Behind a small door at the foot of an instrument's front, a panel holds the service controls and carries the door. Millimetres: x from the left, y from the front, z from the bench.

- Base, top z 25: M4 from below at x 88.5/167, y 36.
- Door hinge leaf on the plane y 26: M5 at z 34.5, x 39/110.5/182. A hand puts 10 N on the door's edge, 97 from the pin.
- Door's inside: y 2. Its lips leave x up to 201 and z up to 138.5. To unlatch, it is pushed 1.2 degrees inward about a pin at y 23.3, z 43.3.
- Latch, 13 across and 54 long, runs back from y 5.5 at x 110, its top at z 132.5: M3 at y 14.5, x 98/122.
- Two meters, bodies 44.6 × 21.8, at x 58, z 70/104.
- Potentiometers M7 at x 115/160, z 98; locating tab 7.8 to the right.
- Toggle switches M6 at x 115/160, z 66.
- Eighty a year.

One folded sheet of 1.5 mm steel makes the control face, the latch's shelf and the foot. It is laser-cut and powder coated; 80 a year would not repay a stamping tool.

The face stands at y 26, where the hinge lies flat on it. The foot runs 24 back on the base. The hinge sees only 10 × 97 = 970 N mm, shared by three M5 screws in pressed-in nuts.

A top flange at z 134 carries the latch on its underside, and a side flange at x 200 closes the right. Both end at y 4.5. The door's push moves it inward by 90.7 × tan 1.2° = 1.9 at the top flange, which leaves 0.6.

The latch is longer than the flange is deep, so a notch 16 wide through the face and its upper bend lets the body pass back. Each potentiometer gets a second hole, 3 across, for the tab that stops it turning.

The model, in FreeCAD:

```python
"""Service panel."""

import math

import FreeCAD as App
import Part
from FreeCAD import Vector

BACK = Vector(0, 1, 0)
UP = Vector(0, 0, 1)
CLINCH = {3: 4.2, 4: 5.4, 5: 6.4}  # holes for self-clinching nuts
SKIN = 1.5
SEAM = 0.5
RELIEF = 1.5
FOOT_H = 19
BASE_T = 6
FLOOR = FOOT_H + BASE_T
PLINTH_Y = 26
PLINTH_Z = 46
DOOR_T = 2
HINGE_T = 1.2
SCREW_ROW_Y = 36
SERVICE_X, SERVICE_TOP, SERVICE_FRONT, SERVICE_FOOT = (20.5, 200), 134, 4.5, 24
METERS, POTS, TOGGLES = [(58, 104), (58, 70)], [(115, 98), (160, 98)], [(115, 66), (160, 66)]
METER_OPENING, POT_HOLE, POT_TAB_AT, POT_TAB_HOLE, TOGGLE_HOLE = (45, 22.2, 0.5), 7.3, 7.8, 3, 6.2
CATCH_X = 110
CATCH_D = 13
CATCH_OUT = 2.5
CATCH_FOOT_T = 2.5
CATCH_FOOT_AT = 9
CATCH_HOLES = 24
STRIKE_T = 1

XY = App.Placement()
YZ = App.Placement(Vector(), App.Rotation(Vector(1, 1, 1), 120))


def spread(count, pitch):
    """Evenly spaced offsets about a middle."""
    return [pitch * (k - (count - 1) / 2) for k in range(count)]


def under_base(points):
    return [Vector(x, y, FOOT_H) for x, y in points]


def on_service(x, z):
    return Vector(x, PLINTH_Y, z)


CATCH = Vector(CATCH_X, DOOR_T + STRIKE_T + CATCH_OUT, SERVICE_TOP - SKIN)
SERVICE_FEET = under_base([(x, SCREW_ROW_Y) for x in (88.5, 167)])
HINGE_SCREWS = [on_service(x, 34.5) - BACK * HINGE_T for x in (39, 110.5, 182)]
CATCH_SCREWS = [CATCH + Vector(x, CATCH_FOOT_AT, -CATCH_FOOT_T) for x in spread(2, CATCH_HOLES)]


def rounded(corners, radii):
    """A face with right-angled corners, each rounded to its radius (0 leaves it sharp)."""
    arcs = []
    for k, (p, r) in enumerate(zip(corners, radii)):
        u = (corners[k - 1] - p).normalize()
        v = (corners[(k + 1) % len(corners)] - p).normalize()
        arcs.append((p + u * r, p + (u + v) * (r * (1 - math.sqrt(0.5))), p + v * r))
    edges = []
    for k, (start, middle, end) in enumerate(arcs):
        edges.append(Part.LineSegment(arcs[k - 1][2], start).toShape())
        if radii[k] > 0:
            edges.append(Part.Arc(start, middle, end).toShape())
    return Part.Face(Part.Wire(edges))


def drill(seats, d, way=BACK, depth=12):
    """Cutters for holes that run from the seats along way."""
    return [Part.makeCylinder(d / 2, depth, seat, way) for seat in seats]


def opening(seats, width, height, radius, depth=6):
    x, z = width / 2, height / 2
    corners = [Vector(-x, 0, -z), Vector(x, 0, -z), Vector(x, 0, z), Vector(-x, 0, z)]
    punch = rounded(corners, [radius] * 4).extrude(BACK * depth)
    return [punch.translated(seat) for seat in seats]


def bent_section(points, t):
    """The section of a bent sheet: the points are the corners of one face, and the metal lies to their left."""
    face = [Vector(x, y, 0) for x, y in points]
    ways = [(b - a).normalize() for a, b in zip(face, face[1:])]
    lefts = [Vector(-w.y, w.x, 0) for w in ways]
    other = [p + (a + b) * (t / (1 + a.dot(b))) for p, a, b in zip(face, lefts[:1] + lefts, lefts + lefts[-1:])]
    bends = [2 * t if a.cross(b).z > 0 else t for a, b in zip(ways, ways[1:])]
    face_radii = [0] + bends + [0]
    other_radii = [0] + [3 * t - r for r in bends] + [0]
    return rounded(face + other[::-1], face_radii + other_radii[::-1])


def fold(plane, points, t, span):
    """A bent sheet between two values of the third coordinate."""
    section = bent_section(points, t).translated(UP * span[0])
    return section.extrude(UP * (span[1] - span[0])).transformed(plane.toMatrix())


web = (SERVICE_X[0], SERVICE_X[1] - 2 * SKIN - SEAM)
# behind the door
panel = fold(YZ, [(SERVICE_FRONT, SERVICE_TOP - SKIN), (PLINTH_Y, SERVICE_TOP - SKIN), (PLINTH_Y, FLOOR), (PLINTH_Y + SERVICE_FOOT, FLOOR)], SKIN, web)
side = fold(XY, [(SERVICE_X[1], SERVICE_FRONT), (SERVICE_X[1], PLINTH_Y + SKIN), (web[0], PLINTH_Y + SKIN)], SKIN,
            (PLINTH_Z + 6, SERVICE_TOP - 2 * SKIN - SEAM))
panel = panel.fuse(side).removeSplitter()

cutters = opening([on_service(CATCH_X, SERVICE_TOP) - BACK * (SKIN + RELIEF)], CATCH_D + 2 * RELIEF, 2 * (SKIN + CATCH_D + RELIEF), 2)  # for the latch
cutters += opening([on_service(*p) for p in METERS], *METER_OPENING)  # IEC 61554, 48 x 24
cutters += drill([on_service(*p) for p in POTS], POT_HOLE)
cutters += drill([on_service(x + POT_TAB_AT, z) for x, z in POTS], POT_TAB_HOLE)
cutters += drill([on_service(*p) for p in TOGGLES], TOGGLE_HOLE)
cutters += drill(SERVICE_FEET, CLINCH[4], UP)
cutters += drill(HINGE_SCREWS, CLINCH[5])
cutters += drill(CATCH_SCREWS, CLINCH[3], UP)
panel = panel.cut(cutters).removeSplitter()

result = panel
Part.show(result)
```
